The output shaft of a small lock gearmotor needs a bearing where it leaves the plastic cover. The shaft is zinc, 3.94 mm across at its shoulder and drafted to 3.90 mm at the neck's end, turns at 62 rpm in either direction and presses sideways with up to 44 N when stalled, which happens at the end of every throw.

With z = 0 at the inner face of the cover, the cover offers a round recess 6.75 mm across and 0.4 mm deep, then a 5.54 mm bore up to the end of its neck at z = 1.85. A shoulder on the shaft, 4.6 mm across, waits at z = -0.2 and must be stopped there if the shaft is pulled outward. A pinion turns just 0.3 mm above the neck. The bearing gets a little grease at assembly and no service after that. Yearly quantity: 200,000.

At 44 N over a 4 mm bore with 1.7 mm of full length, the pressure is 44 / (4 x 1.7) = 6.5 MPa. Brass carries that at 62 rpm against zinc and keeps the bore round inside a plastic neck. Free-cutting C360 is turned from bar, and the bore is reamed in the same chucking as the seat, so the two are concentric.

- The bush is 1.85 mm long, the full height of the neck. It ends flush and stays clear of the pinion.
- The bore is 4.0 mm, which gives the shaft 0.06 mm of play at the flange and, with its draft, 0.10 mm at the neck's end.
- The seat is 5.6 mm, 0.06 mm tight in the plastic, and has a straight knurl against turning.
- A flange of 6.5 x 0.4 mm sits in the recess. It stops the bush at its depth when pressed in from inside, and takes the shoulder when the shaft is pulled outward.
- A 0.15 mm chamfer at the flange end of the bore leads the shaft in.

The part in CadQuery (millimetres):

```python
"""Output bush. Origin on the flange's outer face."""

import cadquery as cq

CASE_H = 23.5
WALL = 1.2
LEAD_IN = 0.3
NECK_H = 0.5
MOAT_PAD = 0.15  # thickens the cover under the shallow recess around the neck's outside
CEILING_Z = CASE_H - WALL
SHAFT_D = 4
BUSH_D = 5.6
BUSH_FLANGE_D = 6.5
BUSH_FLANGE_T = 0.4
BUSH_CHAMFER = 0.15
BUSH_Z = CEILING_Z - MOAT_PAD
BUSH_L = CASE_H + NECK_H - BUSH_Z


def turned(*corners):
    """The solid of revolution about z of an outline of (radius, z) corners."""
    return cq.Workplane("XZ").polyline(corners).close().revolve(360, (0, 0), (0, 1))


inner, edge = SHAFT_D / 2, BUSH_CHAMFER
# The seat's straight knurl, whose crests cut into the neck, is drawn plain
bush = turned((inner + edge, 0), (BUSH_FLANGE_D / 2, 0), (BUSH_FLANGE_D / 2, BUSH_FLANGE_T), (BUSH_D / 2, BUSH_FLANGE_T), (BUSH_D / 2, BUSH_L - LEAD_IN),
              (BUSH_D / 2 - edge, BUSH_L), (inner, BUSH_L), (inner, edge))

result = bush
```
